Eight wires leave a motor through a notch in its plastic cap. This part closes the notch and must keep a 30 N pull on the lead away from the solder joints.

Heights start at the body's rim, which reaches out to a radius of 20.8 mm; radii start at the motor's axis. The notch rises 6.2 mm above the rim, is 7.6 mm wide at the top with 1 mm corners, and widens downward by 3 degrees a side. It runs on for 2.8 mm below the rim, to the cap's open edge, with the body's wall behind it. The cap's wall runs from a radius of 20.7 to 22.4 mm. Inside, a circuit board reaches out to a radius of 18.5 mm.

The wires lie in two rows of four at 1.7 mm pitch, at heights of 3.35 and 5.05 mm. Seen from outside and counted from the right, the fourth in the upper row and the first and third in the lower are 1.6 mm across; the other five are 1.45 mm. They are threaded in before their contacts are fitted. The air is warm and dry. Make 100,000 a year.

A pull must end at the cap's wall, so the part is a plug with a flange behind it. The plug fills the notch above the rim and ends just inside the cap's outer face. The flange is about 2 mm thick in the middle and 10.4 mm wide, 1.4 mm beyond the notch at its top corners. It bears on the wall from inside, and its face is curved to match.

Rubber lets the wires be gripped without a clamp. Each hole is 0.15 mm smaller than its wire: 1.45 mm for the thick ones and 1.3 mm for the others. With the thick wires kept apart, at least 0.32 mm of rubber stays between holes.

NBR is pressed in a two-plate mould, parted at the flange's back. The flange's flat underside rests on the body's rim. The plug overhangs the rim, and the 2.8 mm of notch below it stay open to the outside; there the body's wall closes the motor. Whether the grip holds 30 N has to be tested.

The model, in build123d:

```python
"""Grommet. Fills the cap's notch flush above the body's rim and grips each wire; its flange takes the lead's pull from inside.

Z runs along the wires, from the motor's axis. Y runs up, with the body's rim at 28.8; the heights whose names end in _Z lie along Y here.
"""

from math import radians, tan
from build123d import *

DRAFT = 1
BODY_TOP_Z = 26
SPIGOT_R = 20.8
SPIGOT_H = 2.8
CAP_R = 22.45
CAP_TOP_Z = 41.4
NOTCH_W = 7.6
NOTCH_TOP_Z = 35
NOTCH_CORNER = 1
GROMMET_BACK_R, GROMMET_LIP, GROMMET_GRIP = 18.7, 1.4, 0.15
LEAD_Z = 33
WIRE_PITCH = 1.7
PHASE_D = 1.6
SIGNAL_D = 1.45
WIRES = [("+5V", SIGNAL_D, "#d8324e"), ("HALL_A", SIGNAL_D, "#a678b8"), ("HALL_B", SIGNAL_D, "#6b4a3c"), ("U", PHASE_D, "#1668d0"),
         ("HALL_C", SIGNAL_D, "#eeeae0"), ("V", PHASE_D, "#e0c020"), ("GND", SIGNAL_D, "#151515"), ("W", PHASE_D, "#1c9a5c")]
UP = (Align.CENTER, Align.CENTER, Align.MIN)


def lean(height, angle=DRAFT):
    return abs(height) * tan(radians(angle))


def post(places, d, z0, z1, draft=DRAFT, mode=Mode.ADD):
    """Round bosses or holes, d across at z0 and narrowing toward z1."""
    radii = (d / 2, d / 2 - lean(z1 - z0, draft))[:: 1 if z1 > z0 else -1]
    with Locations(*[(x, y, min(z0, z1)) for x, y in places]):
        if draft:
            Cone(*radii, abs(z1 - z0), align=UP, mode=mode)
        else:
            Cylinder(d / 2, abs(z1 - z0), align=UP, mode=mode)


def hole(places, d, z0, z1, draft=0, lead_in=0):
    """Holes from their mouth at z0 to z1."""
    post(places, d, z0, z1, draft, Mode.SUBTRACT)
    if lead_in:
        post(places, d + 2 * lead_in, z0, z0 + 1.5 * lead_in * (1 if z1 > z0 else -1), 45, Mode.SUBTRACT)


BODY_RIM_Z = BODY_TOP_Z + SPIGOT_H


def notch_outline(foot_z):
    """The wires' way out of the cap, from foot_z up, as seen along the wires."""
    foot = NOTCH_W / 2 + lean(NOTCH_TOP_Z - foot_z, 3)
    with BuildSketch(mode=Mode.PRIVATE) as notch:
        Polygon((-foot, foot_z), (foot, foot_z), (NOTCH_W / 2, NOTCH_TOP_Z), (-NOTCH_W / 2, NOTCH_TOP_Z), align=None)
        fillet(notch.vertices().group_by(Axis.Y)[-1], NOTCH_CORNER)
    return notch.sketch


def wire_lane(k):
    """Where wire k lies in the notch: its column from the middle, and whether it is in the upper row."""
    return (1.5 - k, True) if k < 4 else (k - 5.5, False)


height = NOTCH_TOP_Z + GROMMET_LIP - BODY_RIM_Z
with BuildPart() as grommet:
    with BuildSketch(Plane.XY.offset(GROMMET_BACK_R)):
        with Locations((0, BODY_RIM_Z + height / 2)):
            Rectangle(NOTCH_W + 2 * GROMMET_LIP, height)
    extrude(amount=5)
    Cylinder(SPIGOT_R - 0.15, 2 * CAP_TOP_Z, rotation=(90, 0, 0), mode=Mode.INTERSECT)
    with BuildSketch(Plane.XY.offset(GROMMET_BACK_R)):
        add(notch_outline(BODY_RIM_Z))
    extrude(amount=5, dir=(0, 0, 1))
    Cylinder(CAP_R - 0.15, 2 * CAP_TOP_Z, rotation=(90, 0, 0), mode=Mode.INTERSECT)
    for k, (_, d, _) in enumerate(WIRES):
        column, upper = wire_lane(k)
        hole([(column * WIRE_PITCH, LEAD_Z + WIRE_PITCH * (upper - 0.5))], d - GROMMET_GRIP, GROMMET_BACK_R, CAP_R)

result = grommet.part
```
